The body of a car's steering servo; it joins everything else. Heights (z) from the servo's underside, x from mid-length, mm.
- Covers, 40 x 20: seams at z 2.8 and 30.5, each with an O-ringed tongue. M2 screws at ±18.1, ±8.1; above also M1.6 at 3.6, ±8.
- Motor 17 x 18 at x -10: front at z 22, 6 pilot, screws at y ±5.8, 2 mm dowel at x -15.8.
- Gear train above z 24: radius 7.8 at x -10, 7.92 at x -1, 8.48 at x 10. Fixed 2 mm pin at x -1.
- Bearing 11 x 3 at x 10, top at z 24. The output's magnet, in a 4.8 mm holder, hangs below it to z 17.2, over the upper board.
- 2 mm stop pin, radius 5.9, down to z 24.5: stops at ±90°.
- Boards 1 thick at z 2.8 and 13.5, M1.6 screws.
- Socket 10.5 x 5.3 through the +x end, z 9.
- Rubber mounts: 4.5 holes, 48 x 10.
- 2.94 N m; 3.2 W of motor heat; mud.
- 1,500 a year.

The motor's heat and the bearing's fit both call for metal, and light metal suits a car: 6061-T6, milled from bar in five set-ups and anodised.

A deck with its top at z 24 divides the case: 2 mm thick over the motor, and 3.8 mm over the boards' bay, where the 3 mm bearing sits. The motor bears on it from below, and gears, pin and bearing are located from above, so one plate sets all the lower centres. The motor's 17.1 mm bore leaves 1.45 mm of side wall, or 1.0 mm behind the five shallow cooling grooves.

The gear room is 16.1 mm wide, growing to 17.2 mm round the output. Two ledges left on its floor catch the stop pin, so no separate stop is needed. A 4.4 mm pad round the centre pin is the first gear's thrust face.

The tabs are 2.5 mm thick with a 0.5 mm blend at the root, and their mounting holes are open outward. Rebates at both seams take the covers' tongues. A tight spot is beside the M1.6 threads, with under 0.4 mm of wall to the gear room.

The part in build123d (millimetres):

```python
"""Middle case."""

from math import cos, radians, sqrt, tan
from build123d import *

LENGTH = 40
WIDTH = 20
CORNER = 1.2  # chamfer of the upright corners
LOWER_SEAM, UPPER_SEAM = 2.8, 30.5
EDGE_BREAK = 0.3
TAB_THICK, TAB_LENGTH, TAB_TIP_WIDTH, TAB_CORNER, TAB_ROOT = 2.5, 54, 18.4, 1.2, 0.5
MOUNT_X, MOUNT_Y, MOUNT_HOLE, MOUNT_SLOT = 48, 10, 4.5, 2.8  # standard servo mount, 48 x 10
GROOVES, GROOVE_FIRST, GROOVE_PITCH = 5, 8, 2.55
GROOVE_LENGTH, GROOVE_BALL, GROOVE_DEPTH = 28, 1, 0.45
NICK_FROM, NICK_WIDTH, NICK_DEPTH, NICK_RUNOUT = 16.5, 1.4, 0.45, 5  # the grooves' wider ends, round the corners
SCREW_X = 18.1
SCREW_Y = 8.1
MID_SCREW_X = 3.6
MID_SCREW_Y = 8
TOP_THREAD, MID_THREAD, BOTTOM_THREAD, TAP_ROOM = 4.2, 5, 4.3, 0.8
OUTPUT_X = 10
CENTRE_X = OUTPUT_X - 11
MOTOR_X = CENTRE_X - 9
TRAVEL = 90
RIM, RIM_LEAD_IN, REBATE_CUT, REBATE_CORNER = 0.45, 0.12, 5.3, 3
LOWER_REBATE, UPPER_REBATE = 1, 1.3
DECK, MOTOR_SEAT, BAY_CEILING = 24, 22, 20.2
TRAIN_R, OUTPUT_ROOM_R, CUSP_R = 8.05, 8.6, 1.5  # room round the gears
BAY_R, MOTOR_BORE, MOTOR_WALL, BAY_CORNER = 8.8, 17.1, 0.9, 2.6
RELIEF_WIDE, RELIEF = 10, 0.6  # keeps the motor's wall off the main board's tracks
PAD_D = 4.4
PAD_HIGH = 0.2
PIN_D = 2
CENTRE_PIN_FLOOR = 22.3
PIN_DRILL = 1.9
REAMER_ROOM = 0.55
PIN_FIT = PIN_D + 0.02  # reamed hole that the motor's dowel is bonded in
LOWER_BEARING = (5, 11, 3)
LOWER_SEAT_D = LOWER_BEARING[1] - 0.005
SHOULDER_BORE, LEAD_IN, LEAD_ANGLE = 9.4, 0.2, 30
STOP_R = 5.9
STOP_TOP = 26.7
STOP_CORNER = 1.6
MOTOR_PILOT = 6
MOTOR_SCREW_Y = 5.8
CLOCK_X = -5.8
MOTOR_SCREW_HOLE = 1.8
SOCKET_Z = 9
SOCKET_BODY = (10.5, 5.3)
SOCKET_CORNER = 1.05
SEALANT = 0.12
BOARD = 1
SENSOR_Z = 13.5
LUG_R = 2
LUG_IN = 1.8
BOARD_SCREW_X = -2.3
BOARD_SCREW_Y = 6.7
BOARD_THREAD = 3.6
UP = (Align.CENTER, Align.CENTER, Align.MIN)
DOWN = (Align.CENTER, Align.CENTER, Align.MAX)
CORNER_SCREWS = [(sx * SCREW_X, sy * SCREW_Y) for sx in (-1, 1) for sy in (-1, 1)]
MID_SCREWS = [(MID_SCREW_X, sy * MID_SCREW_Y) for sy in (-1, 1)]
MOUNT_HOLES = [(sx * MOUNT_X / 2, sy * MOUNT_Y / 2) for sx in (-1, 1) for sy in (-1, 1)]
MOTOR_SCREWS = [(0, sy * MOTOR_SCREW_Y) for sy in (-1, 1)]
GROOVE_ZS = [GROOVE_FIRST + k * GROOVE_PITCH for k in range(GROOVES)]
TAB_Z = UPPER_SEAM - TAB_THICK
BOARD_TOP = LOWER_SEAM + BOARD
BAY_BACK = MOTOR_X + MOTOR_BORE / 2 + MOTOR_WALL
BOARD_SCREWS = [(BOARD_SCREW_X, sy * BOARD_SCREW_Y) for sy in (-1, 1)]
SENSOR_SCREWS = [(BAY_BACK + LUG_IN, 0), (OUTPUT_X + BAY_R - LUG_IN, 0)]
LEAD_IN_DEEP = LEAD_IN / tan(radians(LEAD_ANGLE))


def both_sides(points):
    """A closed outline, anticlockwise, from its half at +y that is listed from -x to +x."""
    return [(x, -y) for x, y in points] + points[::-1]


CASE_OUTLINE = both_sides([(-LENGTH / 2, WIDTH / 2 - CORNER), (CORNER - LENGTH / 2, WIDTH / 2), (LENGTH / 2 - CORNER, WIDTH / 2), (LENGTH / 2, WIDTH / 2 - CORNER)])
STOP_FACE = OUTPUT_X + STOP_R * cos(radians(TRAVEL)) - PIN_D / 2  # where the stop pin's side is at each end of the travel


def rebate_outline(inset=0):
    with BuildSketch() as outline:
        Rectangle(LENGTH - 2 * (RIM + inset), WIDTH - 2 * (RIM + inset))
        chamfer(outline.vertices(), REBATE_CUT - inset * (2 - sqrt(2)))
        fillet(outline.vertices(), REBATE_CORNER - inset)
    return outline.sketch


def tab_outline():
    with BuildSketch() as outline:
        Polygon(*both_sides([(-TAB_LENGTH / 2, TAB_TIP_WIDTH / 2), (CORNER - LENGTH / 2, WIDTH / 2), (LENGTH / 2 - CORNER, WIDTH / 2), (TAB_LENGTH / 2, TAB_TIP_WIDTH / 2)]), align=None)
        fillet(outline.vertices().group_by(Axis.X)[0] + outline.vertices().group_by(Axis.X)[-1], TAB_CORNER)
    return outline.sketch


def gear_room():
    with BuildSketch() as room:
        with Locations(((MOTOR_X + CENTRE_X) / 2, 0)):
            SlotCenterToCenter(CENTRE_X - MOTOR_X, 2 * TRAIN_R)
        with Locations((OUTPUT_X, 0)):
            Circle(OUTPUT_ROOM_R)
        fillet(room.vertices().filter_by_position(Axis.X, CENTRE_X + 1, OUTPUT_X), CUSP_R)
    return room.sketch


def deck_outline():
    """The floor of the gear room: the first wheel's room, the lower bearing's mouth and the stop pin's way, which leave two ledges."""
    with BuildSketch() as deck:
        with Locations((OUTPUT_X, 0)):
            Circle(OUTPUT_ROOM_R)
        split(bisect_by=Plane.YZ.offset(STOP_FACE))
        fillet(deck.vertices().group_by(Axis.X)[0], STOP_CORNER)
        with Locations((OUTPUT_X, 0)):
            Circle(LOWER_SEAT_D / 2 + LEAD_IN)
        with Locations(((MOTOR_X + CENTRE_X) / 2, 0)):
            SlotCenterToCenter(CENTRE_X - MOTOR_X, 2 * TRAIN_R)
    return deck.sketch


def bay_outline(inset=0):
    """The room for the electronics, beside the motor's bore."""
    with BuildSketch() as bay:
        with Locations((OUTPUT_X, 0)):
            Circle(BAY_R - inset)
            Rectangle(OUTPUT_X - BAY_BACK - inset, 2 * (BAY_R - inset), align=(Align.MAX, Align.CENTER))
        fillet(bay.vertices().group_by(Axis.X)[0], BAY_CORNER - inset)
    return bay.sketch


def magnet_room():
    """The bay above the sensor board, round its two lugs."""
    bay = bay_outline()
    with BuildSketch() as room:
        add(bay)
        with Locations(*SENSOR_SCREWS):
            Circle(LUG_R, mode=Mode.SUBTRACT)
        fillet(room.vertices().filter_by(lambda v: 0.1 < abs(v.Y) < LUG_R), BAY_CORNER)
    return room.sketch


def nick_outline():
    """What the slitting cutter takes from the four corners at each groove."""
    x, y, slant = LENGTH / 2 - NICK_DEPTH, WIDTH / 2 - NICK_DEPTH, CORNER - NICK_DEPTH * (2 - sqrt(2))
    with BuildSketch() as nicks:
        Polygon((NICK_FROM, y), (x - slant, y), (x, y - slant), (x + 2, y - slant - 2), (x + 2, y + 2), (NICK_FROM, y + 2), align=None)
        with Locations((NICK_FROM, y + NICK_RUNOUT)):
            Circle(NICK_RUNOUT)
        mirror(about=Plane.XZ)
        mirror(about=Plane.YZ)
    return nicks.sketch


def turned(*points):
    """A half section about z, from (radius, z) corners."""
    with BuildSketch(Plane.XZ) as section:
        Polygon(*points, align=None)
    return section.sketch


def tapped(d, pitch, deep):
    """A blind tapped hole down from z = 0, with the tap drill's room and point under it."""
    core = (d - pitch) / 2
    with BuildPart() as hole:
        revolve(turned((0, 0), (d / 2, 0), (d / 2, -deep), (core, -deep), (core, -deep - TAP_ROOM), (0, -deep - TAP_ROOM - core * tan(radians(20)))), Axis.Z)
    return hole.part


def seat(d, deep):
    """A flat-bottomed seat down from z = 0, with its lead-in."""
    with BuildPart() as hole:
        revolve(turned((0, 0), (d / 2 + LEAD_IN, 0), (d / 2, -LEAD_IN_DEEP), (d / 2, -deep), (0, -deep)), Axis.Z)
    return hole.part


def mouth(outline, wide):
    """The lead-in of a pocket, down from z = 0; outline is its wider end."""
    with BuildPart() as lead_in:
        extrude(outline, wide / tan(radians(LEAD_ANGLE)), dir=(0, 0, -1), taper=LEAD_ANGLE)
    return lead_in.part


def from_below(x, y, z):
    return Location((x, y, z), (180, 0, 0))


BOARD_SEATS = [from_below(x, y, z) for screws, z in ((SENSOR_SCREWS, SENSOR_Z + BOARD), (BOARD_SCREWS, BOARD_TOP)) for x, y in screws]

outline, tabs, rebate, room, bay, nicks = Polygon(*CASE_OUTLINE, align=None), tab_outline(), rebate_outline(), gear_room(), bay_outline(), nick_outline()
deck, over_sensor, rebate_mouth, bay_mouth = deck_outline(), magnet_room(), mouth(rebate_outline(-RIM_LEAD_IN), RIM_LEAD_IN), mouth(bay_outline(-LEAD_IN), LEAD_IN)
with BuildPart() as case:
    # Body, and the tabs with a blend at their root
    extrude(Plane.XY.offset(LOWER_SEAM) * outline, TAB_Z - LOWER_SEAM)
    with Locations((0, 0, TAB_Z)):
        Box(TAB_LENGTH + 2, WIDTH + 4, TAB_THICK, align=UP)
    fillet(case.faces().filter_by(Axis.Z).sort_by(Axis.Z)[1].inner_wires()[0].edges(), TAB_ROOT)
    extrude(tabs, UPPER_SEAM, mode=Mode.INTERSECT)
    chamfer(case.faces().sort_by(Axis.Z)[-1].edges(), EDGE_BREAK)
    extrude(Plane.XY.offset(TAB_Z) * outline, TAB_THICK)
    # Open mounting holes
    with BuildSketch(Plane.XY.offset(UPPER_SEAM)):
        with Locations(*MOUNT_HOLES):
            Circle(MOUNT_HOLE / 2)
        with Locations(*[(x * TAB_LENGTH / MOUNT_X, y) for x, y in MOUNT_HOLES]):
            Rectangle(TAB_LENGTH - MOUNT_X, MOUNT_SLOT)
    extrude(amount=-TAB_THICK, mode=Mode.SUBTRACT)
    for z in GROOVE_ZS:
        extrude(Plane.XY.offset(z) * nicks, NICK_WIDTH / 2, both=True, dir=(0, 0, 1), mode=Mode.SUBTRACT)
        for side in (-1, 1):
            y = side * (WIDTH / 2 + GROOVE_BALL / 2 - GROOVE_DEPTH)
            with BuildSketch(Plane(origin=(0, y, z), x_dir=(1, 0, 0), z_dir=(0, 0, side))):
                SlotCenterToCenter(GROOVE_LENGTH, GROOVE_BALL)
                split(bisect_by=Plane.XZ, keep=Keep.BOTTOM)
            revolve(axis=Axis((0, y, z), (1, 0, 0)), mode=Mode.SUBTRACT)
    # From below: rebate, motor bore, bay and screw holes
    extrude(Plane.XY.offset(LOWER_SEAM) * rebate, LOWER_REBATE, mode=Mode.SUBTRACT)
    extrude(bay, SENSOR_Z + BOARD, mode=Mode.SUBTRACT)
    extrude(over_sensor, BAY_CEILING, mode=Mode.SUBTRACT)
    for z, lead_in in ((LOWER_SEAM, rebate_mouth), (BOARD_TOP, bay_mouth)):
        with Locations(from_below(0, 0, z)):
            add(lead_in, mode=Mode.SUBTRACT)
    Box(OUTPUT_X - MOTOR_X, RELIEF_WIDE, BOARD_TOP + RELIEF, align=UP, mode=Mode.SUBTRACT)
    with Locations(from_below(MOTOR_X, 0, BOARD_TOP)):
        add(seat(MOTOR_BORE, MOTOR_SEAT - BOARD_TOP), mode=Mode.SUBTRACT)
    with Locations(*[from_below(x, y, LOWER_SEAM) for x, y in CORNER_SCREWS]):
        add(tapped(2, 0.4, BOTTOM_THREAD), mode=Mode.SUBTRACT)
    with Locations(*BOARD_SEATS):
        add(tapped(1.6, 0.35, BOARD_THREAD), mode=Mode.SUBTRACT)
    # From above: rebate, gear room with the stop's ledges, thrust pad and seats
    extrude(Plane.XY.offset(UPPER_SEAM) * rebate, -UPPER_REBATE, mode=Mode.SUBTRACT)
    with Locations((0, 0, UPPER_SEAM)):
        add(rebate_mouth, mode=Mode.SUBTRACT)
    extrude(Plane.XY.offset(STOP_TOP) * room, UPPER_SEAM - STOP_TOP, mode=Mode.SUBTRACT)
    extrude(Plane.XY.offset(DECK) * deck, STOP_TOP - DECK, mode=Mode.SUBTRACT)
    with Locations((CENTRE_X, 0, DECK)):
        Cylinder(PAD_D / 2, PAD_HIGH, align=UP)
    with Locations((CENTRE_X, 0, DECK + PAD_HIGH)):
        add(seat(PIN_D, DECK + PAD_HIGH - CENTRE_PIN_FLOOR), mode=Mode.SUBTRACT)
    with Locations((CENTRE_X, 0, CENTRE_PIN_FLOOR)):
        Cylinder(PIN_DRILL / 2, 2 * REAMER_ROOM, align=DOWN, mode=Mode.SUBTRACT)
    with Locations((MOTOR_X + CLOCK_X, 0, DECK)):
        add(seat(PIN_FIT, DECK - MOTOR_SEAT), mode=Mode.SUBTRACT)
    with Locations((OUTPUT_X, 0, DECK)):
        add(seat(LOWER_SEAT_D, LOWER_BEARING[2]), mode=Mode.SUBTRACT)
        Cylinder(SHOULDER_BORE / 2, DECK - BAY_CEILING, align=DOWN, mode=Mode.SUBTRACT)
    with Locations((MOTOR_X, 0, DECK)):
        add(seat(MOTOR_PILOT, DECK - MOTOR_SEAT), mode=Mode.SUBTRACT)
        with Locations(*MOTOR_SCREWS):
            Cylinder(MOTOR_SCREW_HOLE / 2, DECK - MOTOR_SEAT, align=DOWN, mode=Mode.SUBTRACT)
    with Locations(*[(x, y, UPPER_SEAM) for x, y in CORNER_SCREWS]):
        add(tapped(2, 0.4, TOP_THREAD), mode=Mode.SUBTRACT)
    with Locations(*[(x, y, UPPER_SEAM) for x, y in MID_SCREWS]):
        add(tapped(1.6, 0.35, MID_THREAD), mode=Mode.SUBTRACT)
    # Window for the socket
    with BuildSketch(Plane.YZ.offset(LENGTH / 2)):
        with Locations((0, SOCKET_Z)):
            RectangleRounded(SOCKET_BODY[0] + 2 * SEALANT, SOCKET_BODY[1] + 2 * SEALANT, SOCKET_CORNER + SEALANT)
    extrude(amount=-5, mode=Mode.SUBTRACT)

result = case.part
```
